Customers reach through a hatch into a small closed booth to take their cup. This piece makes the booth's floor, back and roof.

Origin: the cup's axis, with z = 0 at the underside of the floor in front, y to the rear. A round cup holder, 76 across, rises through the floor until its underside is at z = -2. No finger may pass beside it. The hatch opening is 160 wide, from z = 3 to 253. In front, shutter guides reach back to y = -122, and a sill on the door, 140 wide with its top at z = -13, reaches back to y = -116.

Side plates 1.5 thick close the booth between x = ±98.5 and ±100. A deck, 2 thick with its underside at z = 186, has a cut-out whose rear edge is at y = 61. A 0.24 kg lock unit stands on the roof at z = 258, with M4 threads at x = 65, y = -106 and -56, screwed from below.

Spilt ice cream must drain. 200 a year.

Floor, back and roof form one continuous strip, so a single laser-cut blank with three bends makes all of them, with no seam between floor and back. I use 1.5 DC01, powder coated after welding; the food stays in its cup, so stainless isn't needed here.

The strip is 197 wide and fits between the side plates. The hole in the floor is 82, which leaves 3 round the holder: too narrow for a finger, yet open enough for melted ice cream to drain. On a level floor much of a spill would stand, 2 to 3 deep, or run over the front edge instead of into the hole. So the floor falls 2° to the rear: its underside is at z = 0 in front and at -6.2 at the back. This widens the gap behind the holder to 3.6, still too narrow for a finger. What runs past the hole gathers along the back, so the floor also has two drain slots there, 40 x 5, from x = ±10 to ±50 and y = 48 to 53; they too are too narrow for a finger. The floor's top is at 1.5 in front, where it is highest, and the roof's underside at 256.5, so neither shows in the hatch opening.

The front edge is at y = -118.5, 3.5 clear of the shutter guides. There the floor turns down by 10, which stiffens the edge that hands lean on and keeps it blunt. This lip ends 3 above the door's sill. The back reaches y = 61, to be welded to the deck's cut-out. Two 4.5 holes in the roof take the lock's screws.

The part in FreeCAD (millimetres):

```python
"""Pickup hood. Floor, back and roof of the booth, about the hole in its floor."""

import math
import FreeCAD as App
import Part
from FreeCAD import Vector

DOWN = Vector(0, 0, -1)
CLEAR = {3: 3.4, 4: 4.5, 5: 5.5, 6: 6.6, 8: 9}  # clearance holes
SHELL_T = 1.5
BOOTH_W = 200
BOOTH_YS = (-368.5, -189)
BOOTH_H = 258
BOOTH_LIP = 10
BOOTH_WAY = 82
BOOTH_FALL = 2  # degrees; a spill runs to the rear
DRAIN_L = 40
DRAIN_W = 5
DRAINS = [(-30, 50.5), (30, 50.5)]  # slots along the back, for what runs past the hole
BOLT_X = 65
BOLT_Y = -366
BOLT_HOLES = (10, 60)
CUP_Y = -250


def outline(corners, x):
    """A face across x from corners (y, z, radius)."""
    points = [Vector(x, y, z) for y, z, r in corners]
    pieces = []
    for k, p in enumerate(points):
        r = corners[k][2]
        to_last = (points[k - 1] - p).normalize()
        to_next = (points[(k + 1) % len(points)] - p).normalize()
        half = to_last.getAngle(to_next) / 2
        reach = r / math.tan(half)
        middle = p + (to_last + to_next).normalize() * (r / math.sin(half) - r)
        pieces.append((p + to_last * reach, middle, p + to_next * reach, r))
    edges = []
    for (start, middle, end, r), following in zip(pieces, pieces[1:] + pieces[:1]):
        if r > 0:
            edges.append(Part.Arc(start, middle, end).toShape())
        edges.append(Part.LineSegment(end, following[0]).toShape())
    return Part.Face(Part.Wire(edges))


def slot(x, y, z, length, width, height):
    """An upright slot along x, about (x, y), from z up."""
    r = width / 2
    a = length / 2 - r
    edges = [
        Part.LineSegment(Vector(x - a, y - r, z), Vector(x + a, y - r, z)).toShape(),
        Part.Arc(Vector(x + a, y - r, z), Vector(x + a + r, y, z), Vector(x + a, y + r, z)).toShape(),
        Part.LineSegment(Vector(x + a, y + r, z), Vector(x - a, y + r, z)).toShape(),
        Part.Arc(Vector(x - a, y + r, z), Vector(x - a - r, y, z), Vector(x - a, y - r, z)).toShape(),
    ]
    return Part.Face(Part.Wire(edges)).extrude(Vector(0, 0, height))


t, (front, back) = SHELL_T, (y - CUP_Y for y in BOOTH_YS)
fall = math.radians(BOOTH_FALL)
drop = (back - front - t) * math.tan(fall)
rise = t * math.tan(fall) + t / math.cos(fall)  # from a corner under the floor to the one above it

# The section of the bent sheet, with t inside each bend
section = outline([
    (front + t, -BOOTH_LIP, 0),
    (front + t, 0, t),
    (back, -drop, 2 * t),
    (back, BOOTH_H, 2 * t),
    (front, BOOTH_H, 0),
    (front, BOOTH_H - t, 0),
    (back - t, BOOTH_H - t, t),
    (back - t, -drop + rise, t),
    (front, rise, 2 * t),
    (front, -BOOTH_LIP, 0),
], -(BOOTH_W / 2 - t))
hood = section.extrude(Vector(BOOTH_W - 2 * t, 0, 0))

hood = hood.cut(Part.makeCylinder(BOOTH_WAY / 2, drop + t, Vector(0, 0, -drop)))
for x, y in DRAINS:
    hood = hood.cut(slot(x, y, -drop, DRAIN_L, DRAIN_W, drop + t))
for y in BOLT_HOLES:
    hood = hood.cut(Part.makeCylinder(CLEAR[4] / 2, t, Vector(BOLT_X, BOLT_Y + y - CUP_Y, BOOTH_H), DOWN))

result = hood
Part.show(result)
```
